The 120 V main switch of a portable machine is mounted in a polyethylene side panel, which would feed a fire if a contact overheated. Two equal bushes, one from each side, must keep the switch and its nut off that panel. The panel is 5 mm thick with a 23.4 mm hole; its outer face has a recess 28.4 mm across and 1.5 mm deep, and the outer bush must end flush with that face. The switch has a 19 mm threaded barrel, a 26 mm bezel outside and a 24 mm ring nut inside, where the pocket is 29 mm high. With two in each machine, 600 are made a year.

The bush sits beside a mains contact, so I choose flame-retardant polycarbonate, which also insulates. It is a plain round piece, turned and drilled off the bar.

The flange is 28 mm across and 1.5 mm thick. It fills the outer recess flush, fits the 29 mm pocket inside, and is wider than both bezel and nut. A 23 mm spigot goes 1.5 mm further into the hole, with a 19.5 mm bore for the barrel.

Between the two flanges 3.5 mm of panel remains. The two spigots take up 3 mm of it, so they never touch, and the nut clamps the panel instead of the bushes against each other.

The part in FreeCAD (millimetres):

```python
"""Switch bush. One from each side keeps the main switch and its nut off the frame's polyethylene; the outer one lies flush, under the bezel"""

import FreeCAD as App
import Part
from FreeCAD import Vector

BUSH_BORE = 19.5
BUSH_D = 23
BUSH_FLANGE = 28
BUSH_T = 1.5
BUSH_LENGTH = 3


def disc(d, start, end):
    return Part.makeCylinder(d / 2, end - start, Vector(0, 0, start))


bush = disc(BUSH_FLANGE, 0, BUSH_T)
bush = bush.fuse(disc(BUSH_D, 0, BUSH_LENGTH)).removeSplitter()
top_edges = [e for e in bush.Edges if e.BoundBox.ZMin > BUSH_LENGTH - 0.01]
bush = bush.makeChamfer(0.5, top_edges)
bush = bush.cut(disc(BUSH_BORE, 0, BUSH_LENGTH))

result = bush
Part.show(result)
```
